A small O-ring seals a sliding valve stem. It is dropped into an open pocket, and something must then keep it there. Depths are from the pocket's mouth, which faces the water.
- Pocket: 6.0 mm across, 2.9 mm deep; the mouth is opened to 6.4 mm over the first 0.3 mm.
- O-ring: 3.8 × 1.25 mm, at the pocket's far end. It needs at least 1.5 mm of length to swell and roll.
- Stem: 3.95 mm, sliding 3.1 mm through the part and guided elsewhere; it must not rub.
- A neighbour may land on the pocket's rim, so nothing may stand proud.
- Load: only the ring's drag, since water at 10 bar pushes the ring the other way.
- Never removed; water to 120 °C.
- Two per valve: 200,000 a year.

Since water pressure drives the ring away from this piece, it only has to resist drag. A plain pressed ring is enough, with no thread and no snap ring.

I turn it from brass bar, drill it and part it off in one chucking. The outside is 6.02 mm as turned, and a straight knurl then raises it so that it bites in the 6.0 mm pocket. A short taper at the inner end starts it straight.

It is 1.2 mm thick. Pressed flush, it leaves the O-ring 1.7 mm of length, 0.45 mm more than its cord.

The bore is 4.1 mm. That clears the stem by 0.075 mm a side, so the stem does not rub, and water can pass through and press the O-ring against the pocket's end.

The part in CadQuery (millimetres):

```python
"""Seal bush. Closes an O-ring's pocket from the wet side, so the water does not load it."""

import cadquery as cq

POCKET_D = 6
BUSH_BORE = 4.1
BUSH_T = 1.2
PRESS = 0.02  # press seats as turned; a straight knurl then raises them by 0.15, and is not drawn
BUSH = [(POCKET_D / 2 - 0.1, BUSH_T), ((POCKET_D + PRESS) / 2, BUSH_T - 0.2), ((POCKET_D + PRESS) / 2, 0)]

bush = (
    cq.Workplane("XZ")
    .polyline([*BUSH, (BUSH_BORE / 2, 0), (BUSH_BORE / 2, BUSH_T)])
    .close()
    .revolve(360, (0, 0, 0), (0, 1, 0))
)

result = bush
```
